The door of a small vacuum chamber has no latch. Until the pump runs, magnets hold it against its rubber seal. This post carries one of them, near the door's free lower corner.

All distances are from the front face of the case's panel.

- The panel is 3.5 mm thick here, with a 4.5 mm hole on the post's axis. A screw can be reached from behind.
- The door's back stands 13 mm out on the uncompressed seal and 12 mm out under vacuum. It carries a 12 x 3 mm disc magnet, flush and on the same axis.
- The post holds an equal magnet, its face 10.5 mm out. The pair pulls an estimated 8 N with the door at rest.
- The chamber's glass rim stands 11.2 mm out. If the door is shut without its seal, the post must stop it before it reaches the glass, and neither magnet may be struck.
- Indoor use, opened many times a day; 300 posts a year.

Two heights decide this post. Its rim must lie below the door's working position at 12 mm and above the glass at 11.2. At 11.6 mm it is 0.4 from each: it never touches a sealed door, yet it catches one whose seal has been left out.

The magnet is glued into a 12.1 mm pocket, 4.1 deep. Its face then lies 1.1 mm under the rim, so the metal takes the blow and the brittle magnets never meet.

The 7.5 mm below the pocket is threaded M4 right through. A 10 mm screw from behind, with a 0.5 mm washer, passes the 3.5 mm panel and engages 6 mm, ending 1.5 short of the magnet.

The post is round, so it is turned from 20 mm bar and parted off. That diameter leaves almost 4 mm of wall round the pocket. Aluminium suits because a steel rim standing above the magnet would draw off part of its field. It is anodised black.

The part in CadQuery (millimetres):

```python
"""Catch post."""

import cadquery as cq

DOOR_GAP = 12  # from the panel to the door's back
RIM_GAP = 0.8
BRACKET_FOOT_T = DOOR_GAP - RIM_GAP / 2  # the feet of the door's hinge brackets are as high as this post; a door without its seal lands on them and on the post, short of the glass
CATCH_D = 20
CATCH_L = BRACKET_FOOT_T
CATCH_EDGE = 1
MAGNET_D = 12
MAGNET_FIT = 0.1
MAGNET_SEAT = 7.5  # from the panel to the floor of the magnet's pocket

result = (
    cq.Workplane("XY")
    .circle(CATCH_D / 2)
    .extrude(CATCH_L)
    .faces(">Z")
    .edges()
    .chamfer(CATCH_EDGE)
    .faces(">Z")
    .workplane()
    .cboreHole(4, MAGNET_D + MAGNET_FIT, CATCH_L - MAGNET_SEAT)
)
```
